A cutting head weighing 3 kg swings open by 90° on a fixed stainless pin, 5.96 mm in diameter, and hangs on two of these parts, one at each side of a 30 mm block that holds the pin. From the pin's axis, the head's flat front face is 9 mm away; it has two M4 threads 14 mm apart, 15 mm above the axis. The carriage's floor lies 11 mm below the axis and must stay clear through the whole swing. With the head shut, the blade's plunge and its cutting force together put up to 80 N on each part, along the head's face. The hinge runs dry in card dust; 240 a year.

Dry running on a stainless pin points to brass, which needs no separate bush. The lug is milled from C360 and nickel plated, with the bore masked. Its 6 mm bore leaves 0.04 mm of play. At 26 mm long it spreads 80 N over 26 x 6 mm, about 0.5 MPa.

The section is an L. A rounded barrel, reaching about 7 mm below the axis, passes the floor by some 4 mm as the head swings. A 4 mm flange rises against the head to 21 mm above the axis and takes the two M4 screws. The 3.2 mm fillet between them ends 1 mm below the screws' heads. The load acts only 9 mm from the head's face, so it tips the lug with 80 x 9 = 720 N mm, about 33 N of pull on the screws.

The model, in CadQuery:

```python
"""Hinge lug."""

import cadquery as cq

CLEAR = {2.5: 2.9, 3: 3.4, 4: 4.5, 5: 5.5, 6: 6.6, 8: 9}
LEAD_IN = 0.5
HINGE_Y = -59
LUG_W = 26
LUG_T = 4
LUG_SCREW_Z = 15
LUG_SCREW_X = (-7, 7)
HEAD_Y = (-50, 55)

face, r = HEAD_Y[0] - HINGE_Y, 7
lug = (
    cq.Workplane("YZ")
    .polyline([
        (face, -r),
        (face, LUG_SCREW_Z + 6),
        (face - LUG_T, LUG_SCREW_Z + 6),
        (face - LUG_T, r),
        (-r, r),
        (-r, -r),
    ])
    .close()
    .extrude(LUG_W / 2, both=True)
    .edges(cq.selectors.NearestToPointSelector((0, face - LUG_T, r)))
    .fillet(3.2)
    .edges("|X and <Y")
    .fillet(r - 0.5)
)
lug = lug.faces(">X").workplane(origin=(0, 0, 0)).cskHole(6, 6 + 2 * LEAD_IN, 90)
lug = (
    lug.faces(">Y")
    .workplane(origin=(0, 0, LUG_SCREW_Z))
    .pushPoints([(x, 0) for x in LUG_SCREW_X])
    .hole(CLEAR[4], LUG_T)
)

result = lug
```
